A pond rescue boat carries spare tow line on top of its equipment cover, wound where the owner can pull it off by hand. There are four hanks of 3 mm floating line, each five turns and about 7 mm high, wound to 30 mm inside and 44 mm outside. The cover is thin formed ABS. Its flat top ends about 8 mm outboard of the spool's axis, where the edge rounds away, and the nearest equipment stands 26 mm inboard of the axis. The line weighs about 12 g in all. The boat pitches, and everything gets splashed. The yearly need is 20.

With 12 g to hold, this part needs shape more than strength, and 20 a year don't pay for a mould. It is sintered in PA12, which shrugs off water. A hollow core 30 mm across with a 1 mm wall is open right through, so splashes drain out below, over the cover's rounded edge.

The foot is a flange 38 mm across and 1.5 mm thick. About a third of it hangs over the cover's rounded edge. The rest still leaves some 340 mm² for adhesive, plenty for this load. Above it the four hanks stack on 27 mm of straight core and the start of the lip.

The lip is 35 mm across, only 2.5 mm beyond the core, with a sloped underside. That keeps the line on when the boat pitches, yet lets turns slip off upward by hand. The whole spool is 31.5 mm tall, and the wound line clears the equipment beside it by 4 mm.

The model, in FreeCAD:

```python
"""Line spool."""

import FreeCAD as App
import Part
from FreeCAD import Vector

PAD_T = 1.5
RACK_WALL = 1
SPOOL_D = 30
SPOOL_FLANGE_D = 38
LINE_D = 7
COILS = 4


def turned(profile):
    """A solid of revolution about z from (radius, z) corners."""
    points = [Vector(r, 0, z) for r, z in profile]
    face = Part.Face(Part.makePolygon(points + points[:1]))
    return face.revolve(Vector(0, 0, 0), Vector(0, 0, 1), 360)


top = PAD_T + COILS * LINE_D
core, flange = SPOOL_D / 2, SPOOL_FLANGE_D / 2

result = turned([(core - RACK_WALL, 0), (flange, 0), (flange, PAD_T), (core, PAD_T), (core, top - 1), (core + 2.5, top + 1),
                 (core + 2.5, top + 2), (core - RACK_WALL, top + 2)])
Part.show(result)
```
